Under the hatch of a load-carrying robot, four small supports take the load down into the rim of the opening: two receive an M6 payload screw from above, through a 12 mm spacer that lands on them, and two carry the feet of a rail. Measured from the screw's axis at the support's top face, the rim's end wall stands 16 mm behind and reaches at least 15 mm down, and at the two screw places the rim's side wall stands 18 mm to one side. Each support carries 125 N downward, outdoors but under a seal, and 600 are needed a year.

A quarter of the payload has to cross 16 mm from the screw to a wall. A folded angle does this with one bend: 2 mm DC01, laser-cut, and welded to the rim, so it is of the same steel and takes the same coat.

The top is 36 mm wide and 30 long. Its half width of 18 mm puts one edge against the side wall, where a second weld can hold it. The leg is 18 mm deep and lies flat on the end wall. With no help from the side weld, 125 N at 15 mm from the leg's middle gives 1.9 N m; on a 36 × 2 mm section that is 78 MPa. The sheet is too thin for an M6 thread, so an 8.7 mm hole takes a clinch nut from below. The rail's supports keep the same hole, which makes all four one piece.

CAD program (build123d, mm):

```python
"""Payload seat."""

from functools import cache
from build123d import *

SIDES = (1, -1)  # right, left
TUB_T = 2
CLINCH = {4: (5.4, 7.9, 2), 6: (8.7, 11, 4)}  # shank, body, height
RIM_REAR = 242
PAYLOAD_POINTS = [(s * x, y) for x, y in ((97, 0), (116, 226)) for s in SIDES]
SEAT_W = 36
SEAT_L = 30
SEAT_H = 18


def section(points, t, plane):
    """The section of folded sheet whose middle line has these corners."""
    with BuildSketch(plane) as sketch:
        with BuildLine():
            FilletPolyline(*points, radius=1.5 * t)
        trace(line_width=t)
    return sketch.sketch


@cache
def make_payload_seat():
    """Takes a payload screw or a foot of the rail. Origin on the screw's axis at the top face; the end wall lies toward +y."""
    t, back = TUB_T, RIM_REAR - PAYLOAD_POINTS[-1][1]
    with BuildPart() as part:
        extrude(section([(back - SEAT_L, -t / 2), (back - t / 2, -t / 2), (back - t / 2, -SEAT_H)], t, Plane.YZ), SEAT_W / 2, both=True)
        Hole(CLINCH[6][0] / 2)
    return part.part


result = make_payload_seat()
```
